Please design the tie across each open end of the gripper's frame. Two upright walls, 12.7 mm thick, stand with their middles 92.15 mm either side of the centre line. Measure heights from the jaw shafts' axes.

In each wall's end you'll find M6 threads at +13 and −13 mm, and at height 0 an 8 mm dowel that stands out 7 mm. When a jaw stalls, the linkage pushes each wall outward with 3.7 kN at that dowel. The bar must hold the walls at their distance.

The walls reach down to −44 mm. Tubes enter above +35 mm, and a tie rod swings past 19 mm beyond the walls' ends. A tube clip needs an M4 thread 68 mm left of centre, at +13 mm. Fertiliser dust is everywhere. We need 24 a year.

The bar works in tension, so a flat strip is enough: 7.94 mm 6061-T6, laser-cut, then drilled and reamed in a jig that keeps the two dowel holes true to each other. It is painted against the dust.

Screws in clearance holes would hold the walls by friction alone, so the dowels take the 3.7 kN. Between the chamfers, 8 mm by 5.9 mm of hole bears 78 MPa. The bar is 204 mm long, which leaves 5.8 mm of metal beyond each dowel hole. Tearing that out would take shear on two faces, at 3700/(2 × 5.8 × 5.9) = 54 MPa.

It is 66 mm high, from the walls' lower edge to +22 mm, so it covers both screws and leaves the tubes their way in. The screws are countersunk. With nothing proud of the face, the tie rod passes 11 mm clear.

CAD program (build123d, mm):

```python
"""End bar."""

from build123d import *

SHAFT_X = 135
BEARING_HEIGHT = 36.5
WALL_T, LID_T = 12.7, 7.94
WALL_OUT = SHAFT_X - BEARING_HEIGHT
WALL_X = WALL_OUT - WALL_T / 2
FRAME_LOW = -44
TOP_W = 204
END_BAR_HIGH = 22
END_SCREW_Z = (-13, 13)
END_DOWEL_D = 8
DOWEL_FIT = 0.02
END_CLIP_SCREW = (-68, 13)
CLEAR = {4: 4.5, 5: 5.5, 6: 6.6, 8: 9, 10: 11}
SUNK_HEAD = 2.24  # ISO 10642 head, in diameters
LEAD_IN = 0.5
DOWN = (Align.CENTER, Align.CENTER, Align.MAX)


def hole(d, depth, lead=0.0):
    Cylinder(d / 2, depth, align=DOWN, mode=Mode.SUBTRACT)
    if lead:
        Cone(d / 2, d / 2 + lead, lead, align=DOWN, mode=Mode.SUBTRACT)


def countersunk(d, depth):
    hole(CLEAR[d], depth, (SUNK_HEAD * d - CLEAR[d]) / 2)


def facing(origin, way):
    return Location(Plane(origin=origin, z_dir=way))


with BuildPart() as bar:
    with BuildSketch():
        with Locations((0, (FRAME_LOW + END_BAR_HIGH) / 2)):
            RectangleRounded(TOP_W, END_BAR_HIGH - FRAME_LOW, 3)
    extrude(amount=LID_T)
    with Locations(*[(k * WALL_X, z, LID_T) for k in (-1, 1) for z in END_SCREW_Z]):
        countersunk(6, LID_T)
    with Locations(*[facing((k * WALL_X, 0, 0), (0, 0, -1)) for k in (-1, 1)]):
        hole(END_DOWEL_D + DOWEL_FIT, LID_T, LEAD_IN)
    with Locations((*END_CLIP_SCREW, LID_T)):
        hole(4, LID_T)

result = bar.part
```
